Required: 200,000 pinions a year for the first gear stage of a toy's drive. The motor runs at 9,600 rpm under load and gives at most 0.00074 N m.

Datum is the inner face of the gear plate. The motor's knurled 2 mm steel shaft comes through it and ends 7.5 mm beyond. The mating wheel has 26 teeth of module 0.5, 20° pressure angle and a profile shift of -0.35. It lies from 1.4 to 4.0 mm, at a centre distance of 8.94 mm. The stage reduces 2.6:1. The cover's inside is 14.4 mm from the datum. A lip that locates the cover stands 1 mm high on the plate, and comes within 2.87 mm of the shaft's axis. The gears are greased. The pinion must sit at the right depth without being measured on the line, and mustn't slip or split.

The ratio fixes ten teeth. Shifting them out by +0.35 matches the wheel and reduces their undercut. It also leaves more wall: the root radius is 2.05 mm, so 1.06 mm stands round the shaft.

The load is small, 0.00074/0.0025 = 0.3 N at the teeth. Acetal suits it, runs quietly in grease and can be injection moulded at this size.

The teeth are 3.4 mm long and start 1.3 mm from the plate, so they overlap the wheel by 0.1 mm on the plate's side and by 0.7 mm on the other. A 4 mm hub carries on over the shaft for a longer grip.

The bore is 1.98 mm, a light press on the knurl, with a lead-in. It ends at a floor 6.2 mm deep: the pinion is pushed on until the shaft's end meets it, and that sets the depth. A 1.2 mm vent through the floor lets the air out.

The plate's lip sets where the teeth start. Their tip radius is 3.1 mm, 0.23 mm too much to pass beside it. With an overlap of 0.7 mm on the plate's side too, their first 0.3 mm would lie below the lip's top and strike it. Starting 1.3 mm from the plate, they clear it by 0.3 mm.

CAD program (FreeCAD, mm):

```python
"""Motor pinion. Z = 0 is its end next to the gear plate, 1.3 mm from the plate's inner face; Z points away from the motor."""

import math
import FreeCAD as App
import Part
from FreeCAD import Vector

RIB_DRAFT = 0.6
AXLE_D = 2
MODULE, SHIFT, BACKLASH = 0.5, 0.35, 0.1
PINION = 10
GEAR_FACE = 2.6
GEAR_FLOOR = 1.4
CASE_T = 1.5
MOTOR_SHAFT = 9
PRESS = 0.02
PRESS_STOP = (1.2, 0.8)  # the floor that a shaft's end is pressed down to: its vent and thickness


def tan(degrees):
    return math.tan(math.radians(degrees))


def polar(radius, degrees):
    return radius * math.cos(math.radians(degrees)), radius * math.sin(math.radians(degrees))


def peg(at, d, z0, z1, draft):
    """A round pin, d across at z0, narrowing toward z1 by draft."""
    return Part.makeCone(d / 2, d / 2 - (z1 - z0) * tan(draft), z1 - z0, Vector(*at, z0))


def spur(teeth, shift, z0, z1):
    """Involute teeth of 20 degrees with rounded roots; the pinions' are shifted out, and all are cut a little short."""
    pitch = MODULE * teeth / 2
    base, root, tip = pitch * math.cos(math.radians(20)), pitch + MODULE * (shift - 1.25), pitch + MODULE * (shift + (0.85 if shift > 0 else 0.9))

    def involute(r):
        a = math.acos(min(base / r, 1))
        return math.degrees(math.tan(a) - a)

    def half(r):
        return math.degrees((MODULE * (math.pi / 2 + 2 * shift * tan(20)) - BACKLASH / 2) / (2 * pitch)) + involute(pitch) - involute(r)

    def spot(r, way, k):
        return Vector(*polar(r, 360 * k / teeth + way * half(r)), z0)

    foot, middle, edges = root + 0.3 * MODULE, (base + tip) / 2, []
    for k in range(teeth):
        edges += [
            Part.LineSegment(spot(foot, -1, k), spot(base, -1, k)).toShape(),
            Part.Arc(spot(base, -1, k), spot(middle, -1, k), spot(tip, -1, k)).toShape(),
            Part.LineSegment(spot(tip, -1, k), spot(tip, 1, k)).toShape(),
            Part.Arc(spot(tip, 1, k), spot(middle, 1, k), spot(base, 1, k)).toShape(),
            Part.LineSegment(spot(base, 1, k), spot(foot, 1, k)).toShape(),
            Part.Arc(spot(foot, 1, k), spot(root, 0, k + 0.5), spot(foot, -1, k + 1)).toShape(),
        ]
    return Part.Face(Part.Wire(edges)).extrude(Vector(0, 0, z1 - z0))


def press_bore(mouth, floor):
    """For a knurled 2 mm shaft, whose end is pressed down to the floor."""
    r, lead = (AXLE_D - PRESS) / 2, 0.25
    flare = Part.makeCone(r + lead, r, lead, Vector(0, 0, mouth))
    bore = Part.makeCylinder(r, floor - mouth - lead, Vector(0, 0, mouth + lead))
    vent = Part.makeCylinder(PRESS_STOP[0] / 2, floor + PRESS_STOP[1] - mouth, Vector(0, 0, mouth))
    return flare.multiFuse([bore, vent]).removeSplitter()


PINION_AT = GEAR_FLOOR - 0.1  # just covers the wheel, and clears the plate's 1 mm lip
PINION_DEEP = MOTOR_SHAFT - CASE_T - PINION_AT

pinion = spur(PINION, SHIFT, 0, GEAR_FACE + 0.8)
pinion = pinion.fuse(peg((0, 0), 2 * AXLE_D, GEAR_FACE + 0.8, PINION_DEEP + PRESS_STOP[1], RIB_DRAFT))
pinion = pinion.cut(press_bore(0, PINION_DEEP)).removeSplitter()

result = pinion
Part.show(result)
```
